Ten M8 screws hold a robot's wrist to its forearm tube, each tightened to 24 kN. They stand on a 166 mm circle, 36° apart, in a flange of soft cast aluminium that bears no more than 85 MPa. The screw heads are 13 mm across and would sink in. Design what goes between heads and flange. The flange is 186 mm across, and the tube behind it 144 mm. A second flange, just as large, closes the tube's other end, and both are in place before your part goes on. Thin covers of 186 mm inside diameter close over it afterwards. Some hose water can seep in past them. The robot is made 400 times a year, with one such joint in each.

Without help, an M8 head presses on 69 mm², which is 350 MPa. A steel ring spreads that, but a closed ring can't pass the flanges, so I split it: each piece is a 162° sector with five holes, slipped on from the side.

It runs from 147 to 184 mm in diameter, clear of the tube and inside the covers. At 6 mm thick, the force spreads at 45° from 13 mm to 25 mm, trimmed by the ring's width to about 350 mm². That gives 24,000 / 350 = 69 MPa.

C45 bright plate is flat as bought and harder than the flange. It is laser cut with its 9 mm holes, deburred and zinc plated, with no machining.

The model, in CadQuery:

```python
"""Fork clamp."""

import math
import cadquery as cq

CLEAR = {8: 9}


def polar(radius, angle):
    return radius * math.cos(math.radians(angle)), radius * math.sin(math.radians(angle))


FORK_CLAMP = (147, 184, 6)
FORK_CLAMP_ARC = 162
SPOOL_BOLTS = (166, 10, 8)  # circle diameter, count, screw


def sector(inner, outer, angle):
    """A part of a ring, with its middle on +x."""
    return (
        cq.Workplane("XY")
        .moveTo(*polar(inner, -angle / 2))
        .lineTo(*polar(outer, -angle / 2))
        .threePointArc((outer, 0), polar(outer, angle / 2))
        .lineTo(*polar(inner, angle / 2))
        .threePointArc((inner, 0), polar(inner, -angle / 2))
        .close()
    )


bore, outside, thick = FORK_CLAMP
bolt_circle, count, screw = SPOOL_BOLTS

clamp = sector(bore / 2, outside / 2, FORK_CLAMP_ARC).extrude(thick)
holes = (
    cq.Workplane("XY")
    .polarArray(bolt_circle / 2, 0, 360, count)
    .circle(CLEAR[screw] / 2)
    .extrude(thick)
)

result = clamp.cut(holes)
```
